We need a tyre for the rear wheels of an indoor cleaning machine that also crosses car parks and thresholds.

- Axle centre 150 mm above the floor.
- Load 490 N, with bumps to 1,500 N.
- It fits a polypropylene rim of 111 mm radius, 42 mm wide. At the mid-plane a tongue, 3.5 mm thick at its foot and 3 mm at its tip, rises to 124 mm radius.
- The wheel arch leaves a radius of 157 mm, and 31 mm inboard of the mid-plane.
- It must never go flat, or come off the rim when the machine is dragged sideways.
- Water, detergent and grit.
- Yearly need: 4,000.

An air-filled tyre can go flat, so this one is foam throughout. It is moulded directly on the rim: the foam flows round the tongue, which then locks it against side pull without a separate fitting step.

The tread radius is 150 mm, as the axle height demands, leaving 7 mm to the arch. The width is 46 mm, so the inboard side clears the arch by 8 mm.

There is 39 mm of foam over the rim and 26 mm over the tongue to soften thresholds. The tread is rounded from its centre to shoulders at 129 mm radius, so the wheel turns on the spot with less scrubbing than a flat tread.

The model, in FreeCAD:

```python
"""Tyre."""

import FreeCAD as App
import Part
from FreeCAD import Vector

WHEEL_R = 150
TYRE_W, RIM_R, WEB = 46, 111, 3.5


def turned(*profile):
    """A solid of revolution about Z from points (radius, z)."""
    points = [Vector(r, 0, z) for r, z in profile]
    wire = Part.makePolygon(points + points[:1])
    return Part.Face(wire).revolve(Vector(0, 0, 0), Vector(0, 0, 1), 360)


def make_rim():
    """The outer part of the wheel centre, with the web that stands in the tyre."""
    half = WEB / 2
    return turned(
        (105, -21), (RIM_R - 0.3, -21), (RIM_R + 0.2, -half),
        (124, -1.5), (124, 1.5), (RIM_R + 0.2, half), (RIM_R - 0.2, 21), (105, 21),
    )


def tyre_form():
    shoulder_1 = Vector(WHEEL_R - 21, 0, -TYRE_W / 2)
    crown = Vector(WHEEL_R, 0, 0)
    shoulder_2 = Vector(WHEEL_R - 21, 0, TYRE_W / 2)
    inside = Part.makePolygon([
        shoulder_2,
        Vector(RIM_R + 4, 0, 21),
        Vector(RIM_R - 1, 0, 20),
        Vector(RIM_R - 1, 0, -20),
        Vector(RIM_R + 4, 0, -21),
        shoulder_1,
    ])
    tread_1 = Part.Arc(shoulder_1, Vector(WHEEL_R - 6.5, 0, -16), crown).toShape()
    tread_2 = Part.Arc(crown, Vector(WHEEL_R - 6.5, 0, 16), shoulder_2).toShape()
    wire = Part.Wire(inside.Edges + [tread_1, tread_2])
    return Part.Face(wire).revolve(Vector(0, 0, 0), Vector(0, 0, 1), 360)


result = tyre_form().cut(make_rim())
Part.show(result)
```
